- Crossbar that carries a piston's push out to two gripper fingers.
- Datum: centre of the underside, x along the bar.
- Underneath: the piston's shoulder, flat out to 9.3 mm across. Its 6.7 mm spigot passes up through the bar and is fixed there, with nothing proud of the top.
- On top: two hardened rollers, 4 mm wide, each pressing with 17 N. They travel between 8.4 and 9.1 mm from the centre.
- Slides up and down in a slot 6.5 mm wide and 23 long, which must stop the piston from turning. In the middle the slot opens to a round of 13.4 mm.
- 20,000 a year, greased, open to room air.

A flat piece with one hole, 20,000 times a year, is a job for a blanking die. The rollers need a hard track, so it is C45, hardened, ground level on both faces and nickel plated against rust.

The width is 6.2 mm, which leaves 0.15 mm on each side of the slot. The spigot's hole is 6.8 mm, so a straight strip would be cut in two; a 12 mm disc in the middle carries the load around it. The hole opens to 7.2 mm at the top, where the spigot's rim can be spread flush.

At 21 mm long, the bar reaches 1.4 mm past the rollers' outer position. It is 1.3 mm thick. Even if the shoulder gave no help, the section through the hole would see 17 x 9.1 / (4.8 x 1.3² / 6) = 114 MPa, far below what hardened C45 carries.

The part in CadQuery (millimetres):

```python
"""Wing plate."""

import math

import cadquery as cq

SPIGOT_D = 6.8
STAKE_D = 7.2
WING_L, WING_W, WING_T, WING_R, WING_EDGE_R = 21.0, 6.2, 1.3, 0.8, 0.25
WING_DISC_D = 12.0

half_w = WING_W / 2
tip_x = math.sqrt((WING_L / 2) ** 2 - half_w**2)
disc_x = math.sqrt((WING_DISC_D / 2) ** 2 - half_w**2)

plate = (
    cq.Workplane("XY")
    .moveTo(disc_x, half_w)
    .lineTo(tip_x, half_w)
    .threePointArc((WING_L / 2, 0), (tip_x, -half_w))
    .lineTo(disc_x, -half_w)
    .threePointArc((0, -WING_DISC_D / 2), (-disc_x, -half_w))
    .lineTo(-tip_x, -half_w)
    .threePointArc((-WING_L / 2, 0), (-tip_x, half_w))
    .lineTo(-disc_x, half_w)
    .threePointArc((0, WING_DISC_D / 2), (disc_x, half_w))
    .close()
    .extrude(WING_T)
    .edges("|Z")
    .fillet(WING_R)
    .faces("|Z")
    .edges()
    .fillet(WING_EDGE_R)
    .faces(">Z")
    .workplane(origin=(0, 0, WING_T))
    .cskHole(SPIGOT_D, STAKE_D, 90)
)

result = plate
```
